Fitters reach a drive belt through an opening in the side of a robot's column, and this part covers it between services. The opening is 104 mm wide and 84 mm high with 6 mm corners, in a flat wall; from its centre, four M4 threads lie at ±56.5 mm across and ±50 mm up. The wall is flat for 73 mm to the nearer column edge, and the base plate begins 59 mm below the centre. It must come off with one hand tool and look tidy in a laboratory. Yearly need: 300.

A flat cover needs little strength, so I laser-cut it from 2.28 mm 5052 aluminium, tumble it to take the sharpness off its edges, and paint it.

At 122 x 110 mm it overlaps the opening by 9 mm at the sides and 13 mm at top and bottom, which leaves 4 mm to the base plate. The four 4.5 mm holes match the M4 threads, and domed screws need just one hex key. Beside each hole 2.25 mm remains to the panel's side edge.

The outer face has a milled field of 110 x 88 mm, 0.5 mm deep. The screws lie outside it on the full-thickness border, so their heads sit flat.

The model, in build123d:

```python
"""Access panel, lying on its back: x runs across the wall, y up the column and z out of the wall, from the centre of the panel's inner face."""

from build123d import *

UP = (0, 0, 1)
UNDER = (Align.CENTER, Align.CENTER, Align.MAX)
CLEAR = {2.5: 2.9, 3: 3.4, 4: 4.5, 5: 5.5, 6: 6.6}  # ISO 273, medium


def spots(points, way):
    """Places on a face that looks toward way."""
    return [Location(Plane(origin=point, z_dir=way)) for point in points]


def both(*values):
    return [side * value for value in values for side in (1, -1)]


PANEL_W = 122
PANEL_H = 110
PANEL_T = 2.28
PANEL_FIELD, PANEL_PITCH = (110, 88, 0.5), (113, 100)
PANEL_BOLTS = spots([(x, y, PANEL_T) for x in both(PANEL_PITCH[0] / 2) for y in both(PANEL_PITCH[1] / 2)], UP)


def drilled(places, d, depth):
    with Locations(*places):
        Cylinder(d / 2, depth, align=UNDER, mode=Mode.SUBTRACT)


with BuildPart() as panel:
    with BuildSketch():
        RectangleRounded(PANEL_W, PANEL_H, 3)
    extrude(amount=PANEL_T)
    with BuildSketch(Plane.XY.offset(PANEL_T)):
        RectangleRounded(*PANEL_FIELD[:2], 3.5)  # the field's corners are round
    extrude(amount=-PANEL_FIELD[2], mode=Mode.SUBTRACT)
    drilled(PANEL_BOLTS, CLEAR[4], PANEL_T)

result = panel.part
```
